- Hinge pin of a grab's tine, which swings 66° at every bite in wet, gritty refuse.
- Two ears, each 25 mm thick with a 60 mm bore, stand 139 mm apart. The middle between them is the datum.
- The tine's hub turns between them on two bronze bushes of 60 mm bore. Each bears over 55 mm, centred 38.5 mm from the middle, with a 22 mm space between the bushes.
- An 8 mm keeper plate is screwed flat on one ear's outer face. Its edge lies 23 mm from the pin's axis. It must stop the pin from turning and from sliding out.
- Grease has to reach both bushes from the end away from the keeper, through an M10 × 1 nipple.
- Force across the pin: up to 98 kN in work, 121 kN at the safety valves.
- 180 a year.

Grit and slow swinging under load call for a hard surface on a tough core. The pin is turned from 42CrMo4, induction hardened and ground to 59.94 mm, which leaves a little play in the 60 mm bores.

Each ear takes half the load, 43.5 mm outside the centre of its bush. At 98 kN that gives 49,000 × 43.5 = 2.1 kN m, or about 101 N/mm² in bending on the full section, not counting the notch effect of the grease hole. At the safety valves' setting it is 124 N/mm².

The pin is 208 mm long: 189 mm across the ears, 2 mm proud at the nipple and 17 mm at the keeper. A slot there, 9.5 mm wide and 7 mm deep, takes the 8 mm keeper. Its flat floor stops rotation and its sides stop sliding. It lies at the ear's outer face, outside the bending span.

A 9 mm bore runs from the nipple to the middle. A 5 mm cross hole opens into the space between the bushes, so one nipple feeds both. The 2 mm end chamfers lead the pin in.

The part in OpenSCAD (millimetres):

```openscad
// Tine pin. z runs from its nipple end toward the keeper; the middle between the ears lies at z = 96.5.

$fn = 96;
eps = 0.01;

LEAD_IN = 1;
NIPPLE_M = 10;  // DIN 71412 grease nipple
NIPPLE_PITCH = 1;
NIPPLE_TAP = 8;
EAR_T = 25;
EAR_GAP = 139;
PIVOT_D = 60;  // 60 f7
PIVOT_PLAY = 0.06;
KEEPER_T = 8;
KEEPER_BITE = 7;
PIN_PROUD = 17;
PIN_FLUSH = 2;
SLOT_PLAY = 1.5;
EARS_W = EAR_GAP + 2 * EAR_T;
PIVOT_L = EARS_W + PIN_PROUD + PIN_FLUSH;
GREASE_Z = PIN_FLUSH + EARS_W / 2;
GREASE_D = 5;

module round_bar(d, z0, z1) {
    translate([0, 0, z0])
        cylinder(d = d, h = z1 - z0);
}

module chamfered_bar(d, l, c) {
    r = d / 2;
    rotate_extrude()
        polygon([[0, 0], [r - c, 0], [r, c], [r, l - c], [r - c, l], [0, l]]);
}

module keeper_slot(z) {
    h = KEEPER_T + SLOT_PLAY;
    translate([PIVOT_D / 2 - KEEPER_BITE, -PIVOT_D / 2, z - h / 2])
        cube([PIVOT_D, PIVOT_D, h]);
}

difference() {
    chamfered_bar(PIVOT_D - PIVOT_PLAY, PIVOT_L, 2 * LEAD_IN);
    round_bar(NIPPLE_M, -eps, NIPPLE_TAP);
    round_bar(NIPPLE_M - NIPPLE_PITCH, -eps, GREASE_Z + GREASE_D);
    translate([0, 0, GREASE_Z])
        rotate([0, 90, 0])
            round_bar(GREASE_D, 0, PIVOT_D);
    keeper_slot(PIVOT_L - PIN_PROUD + KEEPER_T / 2);
}
```
